- The visible top of a pocket quadcopter; glossy, and made in different colours.
- It also has to let the user press the power switch, and show two lamps at the front.
- Datum: aircraft centre, nose −y, z from the ground; mm.
- Frame below: deck arched at radius 400, crest z 22.5 at y 5, about 30 wide at the rear. It is open from y −18 to 26.5, 16 wide at the switch, and has a window for the lamps, 10 x 2.6, at (0, −26.6). Four cups, 3.1 in diameter with floors at z 20.1, at (±4, −21.5) and (±8, 30); 1.4 x 4 screws come up through 1.0 floors.
- Switch: plunger top z 17.2 at (0, −8.4), travel 0.2, force 1.6 N.
- Lamps: (±3.2, −23.9), below the deck.
- Room: folded rotor blades pass over it at z 26.5; nothing ahead of y −32.
- 200,000 a year, cheap.

A separate button would add a piece and a fitting step, so the canopy is one ABS moulding with the button cut free in it. A 0.6 mm keyhole slit leaves a tongue 3.9 mm wide, thinned to 0.95 mm so that it bends easily. A stem reaches down to 0.1 mm above the plunger, so a press moves it 0.3 mm. I estimate 0.5 % strain, and 0.85 % at the slit's ends, which are rounded for that reason.

The wall is 1.1 mm. The crown is arched both ways, which stiffens it, and peaks at z 26, under the blades. The mould's outer face is polished for the gloss.

Four bosses, 3 mm across with 1.1 mm pilots, drop into the frame's cups. They locate the canopy and take the screws from below, so no fastener shows.

Four slots, 0.7 x 1.3 mm, in the front bevel let the lamps show.

CAD program (build123d, mm):

```python
"""Canopy."""

import functools
import math
from build123d import *

WALL = 1.0
PANEL = 1.1
BEVEL_SHIFT = 0.5  # share of the wall by which the inside of a bevel is lowered, which keeps the wall even
CREST_Y, DECK_TOP, DECK_RADIUS = 5, 22.5, 400
CROWN_TOP, CROWN_RADIUS, CROWN_CROSS_RADIUS, CANOPY_BEVEL = 26, 300, 130, 1.6
CANOPY_PLAN = [(0, -29.3, 60), (8.2, -28.9, 2.8), (12, 4.3, 1), (15.2, 8.5, 1.5), (14.4, 30, 1.5), (10.2, 36.7, 1.5), (0, 37.8, 70)]
CANOPY_TOP = [(0, -26.4, 60), (6.6, -26.2, 0.6), (10.2, 4.5, 1), (13.7, 9, 0.8), (13.1, 29.6, 1), (9.5, 35.1, 1), (0, 35.8, 60)]
SMALL_SCREW = (1.4, 4, 2.7, 1.15)
SMALL_PILOT = 1.1
BOSS_D = 3
BUTTON_Y, BUTTON_D, BUTTON_RISE, BUTTON_GROOVE = -8.4, 5.6, 0.25, 0.35
KEYHOLE_D, SLIT, TONGUE_WIDTH, TONGUE_ROOT = 8.1, 0.6, 3.9, -14.6
SLOT_Y, SLOT_LENGTH, SLOT_WIDTH, SLOT_PITCH, SLOTS = -27.4, 1.3, 0.7, 2.5, 4
TONGUE_THICK, STEM_GAP, STEM_OFFSET = 0.95, 0.1, 0.3
CANOPY_BOSSES, CANOPY_SEAT = [(4, -21.5), (-4, -21.5), (8, 30), (-8, 30)], 20.1
BOARD = (22, 51, 0.8)
BOARD_Z = 13.9
BOARD_TOP = BOARD_Z + BOARD[2]
SWITCH_HEIGHT = 2.5
UP = (Align.CENTER, Align.CENTER, Align.MIN)


def level(z):
    return Plane.XY.offset(z)


def whole(half):
    """A right half and its mirror image, anticlockwise."""
    return half + [(-x, y, r) for x, y, r in half[-2:0:-1]]


def outline(corners, inset, height):
    """A closed wire through rounded corners, moved in by inset, at a height that is a number or a function of x and y."""
    def lifted(p):
        return Vector(p.X, p.Y, height(p.X, p.Y) if callable(height) else height)

    def edge(*points):
        a, b, c = map(lifted, points)
        return Edge.make_three_point_arc(a, b, c) if ((a + c) / 2 - b).length > 1e-4 else Edge.make_line(a, c)

    arcs = []
    for before, (x, y, radius), after in zip(corners[-1:] + corners, corners, corners[1:] + corners):
        u, v = Vector(x - before[0], y - before[1]).normalized(), Vector(after[0] - x, after[1] - y).normalized()
        half_turn = math.atan2(u.cross(v).Z, u.dot(v)) / 2
        inward, convex = Vector(0, 0, 1).cross(u + v).normalized(), math.copysign(1, half_turn)
        corner, radius = Vector(x, y) + inward * inset / math.cos(half_turn), max(radius - convex * inset, 0.3)
        reach, rise = radius * math.tan(abs(half_turn)), radius / math.cos(half_turn) - radius
        arcs.append((corner - u * reach, corner + inward * convex * rise, corner + v * reach))
    return Wire([e for a, b in zip(arcs, arcs[1:] + arcs) for e in (edge(*a), edge(a[2], (a[2] + b[0]) / 2, b[0]))])


def skin(*rows):
    """A solid ruled through rows of (corners, inset, height)."""
    return Solid.make_loft([outline(*row) for row in rows], ruled=True)


def crown_z(x, y):
    return CROWN_TOP - (y - CREST_Y) ** 2 / (2 * CROWN_RADIUS) - x ** 2 / (2 * CROWN_CROSS_RADIUS)


@functools.cache
def under_deck(rise=0):
    """All that lies under the frame's arched deck."""
    with BuildPart() as arch:
        with BuildSketch(Plane.YZ):
            with Locations((CREST_Y, DECK_TOP - DECK_RADIUS)):
                Circle(DECK_RADIUS + rise)
            Rectangle(140, 80, mode=Mode.INTERSECT)
        extrude(amount=50, both=True)
    return arch.part


@functools.cache
def under_crown(rise=0):
    """All that lies under the canopy's crown, which is arched both ways."""
    with BuildPart() as crown:
        for y in (CREST_Y - 45, CREST_Y, CREST_Y + 45):
            with BuildSketch(Plane.XZ.offset(-y)):
                with BuildLine():
                    left, top, right = [(x, crown_z(x, y) + rise) for x in (-20, 0, 20)]
                    ThreePointArc(left, top, right)
                    Polyline(right, (20, 0), (-20, 0), left)
                make_face()
        loft()
    return crown.part


@functools.cache
def canopy_body(wall=0):
    plan, top, drop = whole(CANOPY_PLAN), whole(CANOPY_TOP), wall * BEVEL_SHIFT
    return skin((plan, wall - 0.1, 19), (plan, wall + 0.05, lambda x, y: crown_z(x, y) - CANOPY_BEVEL - drop),
                (top, wall, lambda x, y: crown_z(x, y) + 0.15 - drop), (top, wall + 0.1, 28)) & under_crown(-wall)


with BuildPart() as canopy:
    add(canopy_body())
    add(canopy_body(PANEL), mode=Mode.SUBTRACT)
    add(under_deck(), mode=Mode.SUBTRACT)
    # Power button: a raised disc in a groove, on a tongue that a keyhole slit frees
    with BuildPart(mode=Mode.PRIVATE) as groove:
        with Locations((0, BUTTON_Y, DECK_TOP)):
            Cylinder(BUTTON_D / 2 + BUTTON_GROOVE / 2, 5, align=UP)
        add(under_crown(-BUTTON_RISE), mode=Mode.SUBTRACT)
    add(groove.part, mode=Mode.SUBTRACT)
    with BuildPart(mode=Mode.PRIVATE) as disc:
        with Locations((0, BUTTON_Y, crown_z(0, BUTTON_Y) - WALL / 2)):
            Cylinder(BUTTON_D / 2 - BUTTON_GROOVE / 2, 2, align=UP)
        add(under_crown(BUTTON_RISE), mode=Mode.INTERSECT)
    add(disc.part)
    with BuildSketch(level(DECK_TOP)):
        for grow, mode in ((0, Mode.ADD), (-SLIT, Mode.SUBTRACT)):
            with BuildSketch(mode=Mode.PRIVATE) as keyhole:
                with Locations((0, BUTTON_Y)):
                    Circle(KEYHOLE_D / 2 + grow)
                    Rectangle(TONGUE_WIDTH + 2 * (SLIT + grow), BUTTON_Y - TONGUE_ROOT - SLIT / 2, align=(Align.CENTER, Align.MAX))
                fillet(keyhole.vertices().group_by(Axis.Y)[1], 1 - grow)
            add(keyhole.sketch, mode=mode)
        with Locations((0, TONGUE_ROOT + SLIT / 2)), GridLocations(TONGUE_WIDTH + SLIT, 0, 2, 1):
            Circle(SLIT / 2)
    extrude(amount=5, mode=Mode.SUBTRACT)
    # The tongue is thinned from below, to beyond the slit's ends
    with BuildPart(mode=Mode.PRIVATE) as relief:
        with BuildSketch(level(DECK_TOP)), Locations((0, TONGUE_ROOT - 1.5)):
            RectangleRounded(KEYHOLE_D + 1, BUTTON_Y - BUTTON_D / 2 - TONGUE_ROOT + 1.2, 1, align=(Align.CENTER, Align.MIN))
        extrude(amount=5)
        add(under_crown(-TONGUE_THICK), mode=Mode.INTERSECT)
    add(relief.part, mode=Mode.SUBTRACT)
    # Stem down to the switch; its tip swings forward across the plunger's middle
    stem_end = BOARD_TOP + SWITCH_HEIGHT + STEM_GAP
    with Locations((0, BUTTON_Y + STEM_OFFSET, stem_end)):
        Cone(0.7, 0.85, crown_z(0, BUTTON_Y) - WALL / 2 - stem_end, align=UP)
    # Lamp slots in the nose bevel
    with BuildSketch(level(CANOPY_SEAT)):
        with Locations((0, SLOT_Y)), GridLocations(SLOT_PITCH, 0, SLOTS, 1):
            RectangleRounded(SLOT_WIDTH, SLOT_LENGTH, 0.25)
    extrude(amount=6, mode=Mode.SUBTRACT)
    # Screw bosses, which also locate the canopy in the frame's cups
    for x, y in CANOPY_BOSSES:
        with Locations((x, y, CANOPY_SEAT)):
            Cone(BOSS_D / 2 - 0.05, BOSS_D / 2, crown_z(x, y) - WALL / 2 - CANOPY_SEAT, align=UP)
            Cylinder(SMALL_PILOT / 2, SMALL_SCREW[1] - WALL + 0.55, align=UP, mode=Mode.SUBTRACT)
            Cone(SMALL_PILOT / 2 + 0.15, SMALL_PILOT / 2, 0.3, align=UP, mode=Mode.SUBTRACT)

result = canopy.part
```
